An optical encoder sits on the back of a 56.4 mm square motor, with loops of slack cable just above it. Keep cable, dust and grease off the disc.

Measure from the motor's rear face and axis. The circuit board is 48 mm in diameter and 4.6 mm high at its top. The code disc's hub turns at 2,000 rpm and ends 13.1 mm up. A socket of 4.5 x 13.9 mm is centred at x +19, and its plug, of the same outline, must go in and out with your part fitted; it ends at 13.6 mm. M3 threads are free at (-22.5, 22.5) and (22.5, -22.5). The corner at (22.5, 22.5) belongs to an earth terminal.

The cables start 20 mm up. The motor's end may reach about 72 °C. There is no load beyond a cable's touch. One per motor, 2,000 a year.

Nothing presses on this part, so it is a light cup moulded in ABS, which is still stiff at 72 °C. It is 54 mm in diameter with a 1.5 mm wall, and so leaves 1.5 mm round the board at the rim. At 15.5 mm high its ceiling passes 0.9 mm above the turning hub and stays below the cables.

Two ears, 2 mm thick, reach out along one diagonal to the free M3 threads. The other diagonal stays clear for the earth terminal. A fillet joins the ears to the cup, where a careless screwdriver would crack a sharp corner.

A window of 8 x 16 mm in the top lets the plug through with at least 1 mm on every side. It lies over the socket and not over the hub. The upper edge is well rounded, so a cable loop that rests on it isn't chafed. Walls and window have draft, and the mould parts at the rim.

CAD program (CadQuery, mm):

```python
"""Encoder cover."""

import math
import cadquery as cq

CLEAR = {2: 2.2, 3: 3.4, 4: 4.5}  # clearance holes: ISO 273 medium series, but fine series for M2
ROOT_FILLET = 0.5  # in the inside corners of mouldings
SLIP = 0.03
OUTER_DRAFT = 1
INNER_DRAFT = 2.5
SOCKET_X = 19
CUP_D, CUP_HEIGHT, CUP_WALL, CUP_WINDOW, CUP_EAR_D, CUP_EAR_THICK = 54, 15.5, 1.5, (8, 16), 8, 2
CUP_SCREWS = [(-22.5, 22.5), (22.5, -22.5)]


def encoder_cover_room():
    return (
        cq.Workplane("XY")
        .circle(CUP_D / 2 - CUP_WALL)
        .extrude(CUP_HEIGHT - CUP_WALL, taper=OUTER_DRAFT)
        .faces(">Z")
        .edges()
        .fillet(CUP_WALL / 2)
    )


(x0, y0), (x1, y1) = CUP_SCREWS
ears = (
    cq.Workplane("XY")
    .slot2D(math.hypot(x1 - x0, y1 - y0) + CUP_EAR_D, CUP_EAR_D, math.degrees(math.atan2(y1 - y0, x1 - x0)))
    .pushPoints(CUP_SCREWS)
    .circle(CLEAR[3] / 2)
    .extrude(CUP_EAR_THICK)
)
window = (
    cq.Workplane("XY", origin=(SOCKET_X, 0, CUP_HEIGHT - CUP_WALL))
    .placeSketch(cq.Sketch().rect(*CUP_WINDOW).vertices().fillet(1))
    .extrude(CUP_WALL, taper=-INNER_DRAFT)
)
cover = (
    cq.Workplane("XY")
    .circle(CUP_D / 2)
    .extrude(CUP_HEIGHT, taper=OUTER_DRAFT)
    .faces(">Z")
    .edges()
    .fillet(CUP_WALL * 1.5)
    .union(ears)
)
cover = (
    cover.edges("%CIRCLE")
    .filter(lambda e: abs(e.Center().z - CUP_EAR_THICK) < SLIP and e.radius() > CUP_EAR_D)
    .fillet(2 * ROOT_FILLET)
    .cut(encoder_cover_room())
    .cut(window)
)

result = cover
```
